We need 200,000 of these a year, four for each car propeller shaft, to carry the needles at the ends of its cross joint. Measured inward from the part's outer end face, it must house a thrust disc 25 mm across and 1 mm thick, then 24 needles of 3 x 13.8 mm with 0.5 mm of end float, round a 20 mm journal whose end bears on the disc 3.5 mm in, and last a seal case 26.15 mm across and 2.5 mm long, which may stand 0.3 mm proud. It is pressed into a 30.00 mm bore in a forged yoke, with a lip of yoke metal closed over its outer edge inward to 28.6 mm diameter, and it takes 33 kN across the needles.

The inside of this part is the needles' outer raceway, so it needs a hard surface. I use 16MnCr5, cold-extruded backward into a cup, case-hardened to 61 HRC and ground on the bore and outside.

The bore is 26.05 mm: the 20 mm journal, two 3 mm needles and 0.05 mm of play, some of which the press fit takes up. It runs straight to the mouth with no undercut, so the punch can withdraw and the seal case presses into the same diameter.

The outside is 30.05 mm, 0.05 mm tight in the yoke, which leaves a 2 mm wall backed by the yoke. The case is 0.4 mm deep on each side, so the middle of that wall stays tough.

The floor is 2.5 mm thick, which puts the disc's face at 3.5 mm. It is flat outside, for the lip to close on. At 20 mm long, the cup leaves the seal case 0.3 mm proud.

The model, in FreeCAD:

```python
"""Bearing cup."""

import math

import FreeCAD as App
import Part
from FreeCAD import Vector

CUP_D = 30
CUP_L, CUP_FLOOR, CUP_GRIP = 20, 2.5, 0.05
JOURNAL_D = 20
NEEDLE_D = 3
NEEDLE_PLAY = 0.05
CUP_BORE = JOURNAL_D + 2 * NEEDLE_D + NEEDLE_PLAY

r, bore = (CUP_D + CUP_GRIP) / 2, CUP_BORE / 2


def corner_arc(x, z, radius):
    """Quarter arc about (x, z), from straight below to the +X side."""
    d = radius * math.sqrt(0.5)
    return Part.Arc(
        Vector(x, 0, z - radius),
        Vector(x + d, 0, z - d),
        Vector(x + radius, 0, z),
    ).toShape()


outside = Part.makePolygon([
    Vector(r, 0, 0.5),
    Vector(r, 0, CUP_L - 1),
    Vector(r - 0.3, 0, CUP_L),
    Vector(bore, 0, CUP_L),
    Vector(bore, 0, CUP_FLOOR + 0.3),
])
floor = Part.makePolygon([
    Vector(bore - 0.3, 0, CUP_FLOOR),
    Vector(0, 0, CUP_FLOOR),
    Vector(0, 0, 0),
    Vector(r - 0.5, 0, 0),
])

profile = Part.Wire(
    [corner_arc(r - 0.5, 0.5, 0.5)]
    + outside.Edges
    + [corner_arc(bore - 0.3, CUP_FLOOR + 0.3, 0.3)]
    + floor.Edges
)
cup = Part.Face(profile).revolve(Vector(0, 0, 0), Vector(0, 0, 1), 360)

result = cup
Part.show(result)
```
